The top corner of a tall door's clear window is steadied by a 6 mm upright pin that passes down through a 6 mm acrylic roof pane, and this part holds the pin below that pane in each of 20 cabinets a year. From the pin's axis, the cabinet's front plane is 12 mm forward, and a fixed acrylic window, its inner side 4.5 mm forward of the axis, ends 24 mm to the left and runs on leftward for some 80 mm. The door's own block turns with its top 23 mm below the roof pane, and its rubber bush may push the pin sideways with 100 N, centred 33 mm below the pane; the corner should stay see-through, yet hold back the light of the lasers inside, as both panes do: they are cast laser-filter acrylic, optical density 4 or more at 405 nm. The edge of the door's window swings past 30.5 mm to the right of the pin's axis and rises to 3 mm below the roof pane. A clip that keeps the pin in takes 1.2 mm under this part.

The pin must stay upright under a push below its support, so it needs a long hole close to the load. A 20 mm thick seat uses the height under the pane and leaves 3 mm above the turning block. The push then acts 13 mm below the seat, 23 mm from the middle of its hole. Even without the pane's help the pressure peaks at 100 / (6 x 20) x (1 + 6 x 23 / 20) = 7 MPa, which acrylic bears.

The panes' own filter acrylic keeps the corner open to view, stops the laser light that falls on it and can be cemented to both panes. Plain clear acrylic would not do, as the nose stands in a notch of the door's window. As drawn, though, the corner does not hold the light back: the nose ends 19 mm to the right of the pin's axis, which leaves 30.5 - 19 = 11.5 mm open beside the door's window. The seat must run on behind that window, whose inner side is also 4.5 mm forward of the axis, to 45 mm right of the axis, with its front there 1.5 mm forward of the axis. It then laps the window by 14.5 mm and clears it by 3 mm, and the door opens forward, away from it. The seat reaches 115 mm along the front: a 40 mm nose around the pin and a 75 mm wing behind the fixed window. So it is glued on top and at the front.

Its outline is cut by laser with 2 mm corner radii. The 6.2 mm hole is drilled, which gives it straight walls over the full thickness. The wing's front is a laser-cut edge, which would craze under the cement, so the seat is annealed at 80 °C for seven hours and cooled slowly before it is glued.

CAD program (CadQuery, mm):

```python
"""Pivot seat. It is cemented under the roof pane and behind the fixed window, and holds the pin that steadies the door's window.

The origin is in the middle of the cabinet's width and depth, level with the roof pane's underside; x runs to the right, y to the rear, z up.
The pin's axis is at x = -584.5, y = -608.
"""

import cadquery as cq

WIDTH = 1400
DEPTH = 1240
SKIN = 1.5
SIDE_X = WIDTH / 2
SIDE_Y = DEPTH / 2
POST_W = 90
POST_X = SIDE_X - SKIN - POST_W / 2
BAY_X = POST_X - POST_W / 2
PANE = 6
DOOR_GAP = 3
DOOR_X = BAY_X - DOOR_GAP
PIN_IN = 24
PIN_BACK = 12
PIN_X = PIN_IN - BAY_X
PIN_Y = PIN_BACK - SIDE_Y
PIVOT_HOLE = 6.2
PIVOT_SEAT_T, PIVOT_SEAT_W, PIVOT_SEAT_D, PIVOT_SEAT_WING = 20, 40, 60, 75

right, left, behind, rear = PIVOT_SEAT_W - DOOR_X, -DOOR_X - PIVOT_SEAT_WING, SKIN + PANE - SIDE_Y, PIVOT_SEAT_D - SIDE_Y
holder = (
    cq.Workplane("XY")
    .polyline([(-DOOR_X, -SIDE_Y), (right, -SIDE_Y), (right, rear), (left, rear), (left, behind), (-DOOR_X, behind)])
    .close()
    .extrude(-PIVOT_SEAT_T)
    .edges("|Z")
    .fillet(2)
    .faces(">Z")
    .workplane(origin=(PIN_X, PIN_Y, 0))
    .hole(PIVOT_HOLE)
)

result = holder
```
